A toothed belt, 15 mm wide and 3 mm pitch, pulls a slide along. Its teeth lie in the grooves of a jaw, and this part has to keep them there.

Take the jaw's flat face as zero for height and the belt's centre line as zero for width. The belt's back stands 1.2 mm above the face and covers widths -7.5 to 7.5 mm. The belt is endless, so nothing can pass through it. The jaw offers two M3 threads at width 11 mm, 9 mm apart along the belt. The jaw's face reaches from width -8 to 14.5 mm.

Room is 19.3 mm along the belt, between two guide blocks, and 9 mm above the face, screw heads included. The belt pulls with up to 157 N, in both directions, and must not creep. It is fitted before the slide goes on. 1,200 a year.

The teeth carry the pull. The clamp only has to stop them climbing out of the grooves, so it can be a small block pressed on the belt's back: 18 mm long, covering six teeth, or 26 N each at 157 N.

The screws can stand on one side of the belt only. The block therefore bears on the jaw beside them and reaches across the belt from there. A rebate 1.0 mm deep takes the belt's 1.2 mm back, so tightening squeezes it by 0.2 mm. The land beside the rebate meets the jaw and limits the squeeze, however hard the screws are turned. The rebate ends 0.5 mm past the belt's edge.

The block is 5 mm thick, which leaves 4 mm over the belt to resist bending. With 3 mm screw heads it stands 8 mm above the face, inside the 9 mm allowed. It is milled from 6061-T6 bar: a step and two 3.4 mm holes.

The part in build123d (millimetres):

```python
"""Belt clamp."""

from functools import cache
from build123d import *

UP = (0, 0, 1)
BACK = (0, 1, 0)
clear = {3: 3.4, 4: 4.5, 5: 5.5, 6: 6.6, 8: 9}
pulley_d = 18.34
belt_b = 15
belt_t = 1.2
belt_w = 3.5
jaw_ws = (-4.5, 18)
grip_l = 18
grip_t = 5
grip_squeeze = 0.2
grip_screw = (4.5, 14.5)
jaw_face = pulley_d / 2


def block(x, y, z, mode=Mode.ADD):
    with Locations((sum(x) / 2, sum(y) / 2, sum(z) / 2)):
        Box(abs(x[1] - x[0]), abs(y[1] - y[0]), abs(z[1] - z[0]), mode=mode)


def facing(spot, way=UP):
    return Location(Plane(spot, z_dir=way))


def drilled(d, depth, spots, way=UP):
    """Holes that start at the spots, on a face that looks that way."""
    with Locations(*[facing(spot, way) for spot in spots]):
        Cylinder(d / 2, depth, align=(Align.CENTER, Align.CENTER, Align.MAX), mode=Mode.SUBTRACT)


def grip_screws(u):
    return [(s * grip_screw[0], u, grip_screw[1]) for s in (-1, 1)]


grip_rebate, grip_rebate_w = belt_t - grip_squeeze, belt_w + belt_b / 2 + 0.5


@cache
def make_belt_clamp():
    """Two screws draw it against the jaw; its rebate is shallower than the belt's back, and presses the teeth into the grooves.

    x runs along the belt, y is height and z is width; the jaw's face lies at y = 9.17, the belt's centre line at z = 3.5.
    """
    with BuildPart() as p:
        block((-grip_l / 2, grip_l / 2), (jaw_face, jaw_face + grip_t), jaw_ws)
        block((-grip_l / 2, grip_l / 2), (jaw_face, jaw_face + grip_rebate), (jaw_ws[0], grip_rebate_w), Mode.SUBTRACT)
        drilled(clear[3], grip_t, grip_screws(jaw_face + grip_t), BACK)
    return p.part


result = make_belt_clamp()
```
